This cover closes the service opening in a robot arm's cast elbow. The casting's rim is flat and oval, 157 mm long and 97 mm wide outside, and its metal is 5 to 7 mm wide, but swells inward to about 13 mm at each screw, where a boss takes the thread. Measured from the middle of the oval, it has three M4 threads: one on the long axis at −72 mm, and two at +44.5 mm, 34 mm to either side of that axis. The threads are 7 mm deep.

A sponge gasket lies between, held to 1 mm by steel rings round the screws. The cover carries no load from the arm, but it must press the gasket evenly against a hose jet, and clerks brush past it. It should not hold pools of oil. Technicians remove it to reach wires and bolts. We build 300 arms a year, with one cover each.

A flat rim needs only a flat plate, so the lid is laser cut from 6 mm aluminium 6061-T6. It needs no casting pattern, and 6 mm stays stiff between three widely spaced screws. The outline follows the casting's rim to within 1 mm, so hardly any ledge is left for grease.

The outer edge is rounded by 4 mm, for the people who brush past. The screws stand close to the edge, and their 14 mm pockets are wider than the metal left there. They therefore break out through the rim, and oil can run out of them instead of standing in a cup. But a plain round pocket would leave two corners in the rounded edge, sharper than 45°, which could scratch a passing arm; the trough takes off little more than their burr. So each pocket opens outward between two flanks of 5 mm radius. That is more than the edge's own 4 mm, so the flanks still turn outward where the edge draws in, and the six corners are nowhere sharper than a right angle. The upper edge of each pocket, down to the rim, is broken by 0.5 mm by hand before the plate is coated.

The pockets are 3 mm deep, which leaves 3 mm under the heads. An M4 × 10 screw then passes 3 mm of lid and 1 mm of gasket, and 6 mm remains for the 7 mm thread. The plate is deburred in a trough and powder coated.

CAD program (CadQuery, mm):

```python
"""Knuckle lid. Its gasket face lies at z = 0 and its outside at z = 6. The origin is 2.1 mm from the middle of the oval, toward the pair of screws."""

import math
import cadquery as cq

GASKET_GAP = 1
CLEAR = {2: 2.4, 2.5: 2.9, 3: 3.4, 4: 4.5, 6: 6.6, 8: 9}

# the knuckle: a quarter turn between two ports
d, port, mitre, cap_m, grip = 116, 71, 3, 4, 6
far, near = (-52.5, 0, 10), (30, 34, 10)  # far, near: x, y and length of the cap screws
MITRE = 45
LID_T, LID_EDGE, LID_POCKET = 6, 4, 14  # the screws' pockets break through the rim
LID_FLANK, LID_MOUTH, LID_WAYS = 5, 5.5, (180, -66, 66)  # a pocket's corner radius, how far from its screw it opens out, and each one's way to the rim


def tan(degrees):
    return math.tan(math.radians(degrees))


def cap_spots():
    """The cap's screws on the mitre: the far one, and the two beside the port."""
    slant = math.hypot(1, tan(MITRE))
    return [(far[0] * slant, 0)] + [(near[0] * slant, y) for y in (-near[1], near[1])]


def mitre_outline(n=96):
    """Points round the oval where the mitre cuts the knuckle, laid flat."""
    r = d / 2
    middle = -mitre / math.sqrt(2)
    reach = (2 * port + mitre) / math.sqrt(2) + GASKET_GAP / 2  # from the bend's axis to the cut
    half_length = math.sqrt((port + r) ** 2 - reach**2)
    points = []
    for k in range(n):
        t = 2 * math.pi * k / n
        x = half_length * math.cos(t)
        y = math.sqrt(max(r**2 - (math.hypot(reach, x) - port) ** 2, 0))
        points.append((middle + x, math.copysign(y, math.sin(t))))
    return points


def lid_pockets():
    """Each runs from its screw out through the rim, between round flanks that can't scratch. Their upper edges are broken by 0.5 by hand."""
    r, end = LID_POCKET / 2, LID_POCKET / 2 + 2 * LID_FLANK
    half = [(-r, -r), (LID_MOUTH, -r), (LID_MOUTH, -end), (2 * LID_POCKET, -end)]
    pocket = (
        cq.Workplane("XY")
        .polyline(half + [(x, -y) for x, y in half[::-1]])
        .close()
        .extrude(LID_T)
        .edges("|Z")
        .edges(cq.selectors.BoxSelector((-r - 1, -r - 1, -1), (LID_MOUTH + 1, r + 1, LID_T + 1)))
        .fillet(LID_FLANK)
    )
    floor = far[2] - GASKET_GAP - grip
    return [
        pocket.rotate((0, 0, 0), (0, 0, 1), a).translate((x, y, floor))
        for (x, y), a in zip(cap_spots(), LID_WAYS)
    ]


lid = (
    cq.Workplane("XY")
    .spline(mitre_outline(), periodic=True, makeWire=True)
    .extrude(LID_T)
    .faces(">Z")
    .edges()
    .fillet(LID_EDGE)
)
for pocket in lid_pockets():
    lid = lid.cut(pocket)

lid_holes = cq.Workplane("XY").pushPoints(cap_spots()).circle(CLEAR[cap_m] / 2).extrude(LID_T)
result = lid.cut(lid_holes)
```
